This open-topped case takes a 6 × 20 × 27 mm pouch cell, which hangs from the lid and may swell by a tenth of its thickness, and slides into a toy quadcopter's bay. From the bay's front end and floor, the bay is 24 × 9 mm with 2.1 mm chamfers along its lower edges, and widens by 0.5° a side to its mouth 32.4 mm behind; a springy tongue in the floor, 7.7 N/mm stiff, has a window 8.4 mm wide whose rear edge lies 29.9 mm behind the front and must hold the case until it is pulled with 5 to 15 N. A lid 21.6 × 36.4 × 1.05 mm closes the top, over a charging board 20.7 mm wide and 0.8 thick, whose rear edge lies 9.1 mm behind the bay's front end, with a 16 mm neck and a 7.5 × 2.5 mm USB socket at the front. The ground is 3.1 mm below the bay's floor, beginners handle it, and 200,000 are needed a year.

A soft pouch needs a hard case, and a case welded to its lid can't be opened by a child. ABS moulds and welds well. The tray is 23.7 mm wide and 8.7 high, with side walls of 1.35 mm and a floor of 1.05. That leaves 0.6 mm under the cell for swelling.

Its lower edges have 2 mm chamfers that match the bay's. Upside down, the square upper edges meet those chamfers and stop at the mouth.

The barb is 7 mm wide and pushes the tongue down by 0.7 mm. Its front ramp of 25° makes pushing in easy, and the 45° rear ramp makes pulling out harder. Small pads, 0.3 mm high, take up the height that the bay gains toward its mouth.

At the rear a 14 mm wide tab with a lip gives the finger a hold and stays 1.1 mm off the ground. Four ledges carry the charging board's corners, and the front wall is notched for its neck and the socket.

The part in CadQuery (millimetres):

```python
"""Battery tray. The origin lies on the ground, in the bay's middle plane and 15.7 mm behind the bay's front end; the front points to -Y."""

import math
import cadquery as cq

BAY_L = 33.4
BAY_DRAFT = 0.5
BAY_PLAY = 0.15
PACK_W, PACK_Z, PACK_TOP, PACK_FRONT, PACK_REAR = 23.7, 3.3, 12, -15.7, 22.9
LATCH_CATCH = 14.2
BARB_W, BARB_FLAT, BARB_BITE, BARB_IN, BARB_OUT = 7, 0.6, 0.7, 25, 45  # the module's barb and its two ramps
PACK_WALL, PACK_SIDE, PACK_RIM = 1.05, 1.35, 1
PACK_KEY = 2  # chamfers along the lower edges stop the module at the mouth if it is upside down
SHOE_Y, SHOE_L, SHOE_W, SHOE_H = 14, 5, 0.9, 0.3  # pads that take up the play at the bay's mouth
GRIP_W, GRIP_END, GRIP_T, GRIP_LIP_Z = 14, 27, 1.3, 1.1  # the tab with a lip that the module is pulled by
LID_Z = PACK_TOP - PACK_WALL
CHARGER_REAR = -6.6
CHARGER_NECK = 16
CHARGER_T = 0.8
CHARGER_Z = LID_Z - CHARGER_T
USB_W = 7.5
USB_H = 2.5


def slope(degrees):
    return math.tan(math.radians(degrees))


def block(x0, x1, y0, y1, z0, z1):
    return (
        cq.Workplane("XY")
        .box(abs(x1 - x0), abs(y1 - y0), abs(z1 - z0))
        .translate(((x0 + x1) / 2, (y0 + y1) / 2, (z0 + z1) / 2))
    )


def bay_floor(y):
    """The height of the bay's floor, which falls toward the mouth."""
    return PACK_Z - BAY_PLAY - (y - PACK_FRONT) * slope(BAY_DRAFT)


def pack_layer(inset, front, z0, z1, draft=0.0):
    """The module's outline drawn in at the sides and the rear, from z0 down or up to z1."""
    half, rear = PACK_W / 2 - inset, PACK_REAR - inset
    r = max(1.6 - inset, 0.4)
    return (
        cq.Workplane("XY", origin=(0, 0, z0))
        .moveTo(-half, front)
        .lineTo(half, front)
        .lineTo(half, rear - r)
        .tangentArcPoint((half - r, rear), relative=False)
        .lineTo(-half + r, rear)
        .tangentArcPoint((-half, rear - r), relative=False)
        .close()
        .extrude(z1 - z0, taper=draft)
    )


def tray_gaps():
    """The front wall is low for the board's edge, and notched for the charging socket."""
    return block(-CHARGER_NECK / 2 - 0.25, CHARGER_NECK / 2 + 0.25, PACK_FRONT - 1, PACK_FRONT + 2, CHARGER_Z, PACK_TOP + 1).union(
        block(-USB_W / 2 - 0.4, USB_W / 2 + 0.4, PACK_FRONT - 1, PACK_FRONT + 2, CHARGER_Z - USB_H - 0.4, CHARGER_Z))


def pack_keys(inset, z, size):
    """Two wedges in the module's lower side edges."""
    edge = PACK_W / 2 - inset
    return (
        cq.Workplane("XZ")
        .polyline([(edge - size - 1, z - 1), (edge + 1, z - 1), (edge + 1, z + size + 1)])
        .close()
        .extrude(BAY_L, both=True)
        .mirror("YZ", union=True)
    )


def make_battery_tray():
    tray = pack_layer(0, PACK_FRONT, PACK_TOP, PACK_Z, 0.6)
    tray = tray.faces("<Y").edges("not >Z").chamfer(0.4)
    tray = tray.cut(pack_keys(0, PACK_Z, PACK_KEY))
    room = pack_layer(PACK_SIDE, PACK_FRONT + PACK_WALL, LID_Z, PACK_Z + PACK_WALL, 0.6)
    tray = tray.cut(room.cut(pack_keys(PACK_SIDE, PACK_Z + PACK_WALL, PACK_KEY / 2)))
    tray = tray.cut(pack_layer(PACK_RIM, PACK_FRONT + PACK_WALL, LID_Z, PACK_TOP))
    tray = tray.cut(tray_gaps())

    # the barb, whose steep ramp lies against the edge of the latch's window
    crest = bay_floor(LATCH_CATCH) - BARB_BITE
    high, rear = PACK_Z - crest, LATCH_CATCH - 0.05 - BARB_BITE / slope(BARB_OUT)
    barb = (
        cq.Workplane("YZ", origin=(-BARB_W / 2, 0, 0))
        .polyline([(rear - BARB_FLAT - high / slope(BARB_IN), PACK_Z), (rear - BARB_FLAT, crest), (rear, crest), (rear + high / slope(BARB_OUT), PACK_Z)])
        .close()
        .extrude(BARB_W)
    )
    tray = tray.union(barb)

    # the pull tab
    root, lip, top = PACK_REAR - PACK_RIM / 2, GRIP_END - GRIP_T, PACK_Z + GRIP_T
    tab = (
        cq.Workplane("YZ", origin=(-GRIP_W / 2, 0, 0))
        .polyline([(root, PACK_Z), (lip - 0.05, PACK_Z), (lip, GRIP_LIP_Z), (GRIP_END - 0.05, GRIP_LIP_Z), (GRIP_END, top), (PACK_REAR + 0.15, top), (PACK_REAR + 0.05, PACK_TOP),
                   (root, PACK_TOP)])
        .close()
        .extrude(GRIP_W)
        .edges("|X")
        .filter(lambda e: e.Center().y > PACK_REAR and e.Center().z < top + 1 and (e.Center().y < GRIP_END - 0.01 or e.Center().z < top - 0.01))
        .fillet(0.4)
    )
    tray = tray.union(tab)

    slant = SHOE_H / slope(15)
    for x, z, way in ((PACK_W / 2 - PACK_RIM / 2, PACK_TOP, 1), (PACK_W / 2 - PACK_KEY - SHOE_W / 2 - 0.05, PACK_Z, -1)):
        for side in (-1, 1):
            shoe = (
                cq.Workplane("YZ", origin=(side * x - SHOE_W / 2, 0, 0))
                .polyline([(SHOE_Y - SHOE_L / 2, z), (SHOE_Y + SHOE_L / 2, z),
                           (SHOE_Y + SHOE_L / 2 - slant, z + way * SHOE_H), (SHOE_Y - SHOE_L / 2 + slant, z + way * SHOE_H)])
                .close()
                .extrude(SHOE_W)
            )
            tray = tray.union(shoe)

    inner = PACK_W / 2 - PACK_SIDE
    for side in (-1, 1):  # ledges under the board's corners
        for y in (CHARGER_REAR - 0.8, PACK_FRONT + PACK_WALL + 0.4):
            tray = tray.union(block(side * (inner + 0.3), side * (inner - 0.55), y - 0.5, y + 0.5, PACK_Z + PACK_WALL + 0.5, CHARGER_Z))
    return tray


result = make_battery_tray()
```
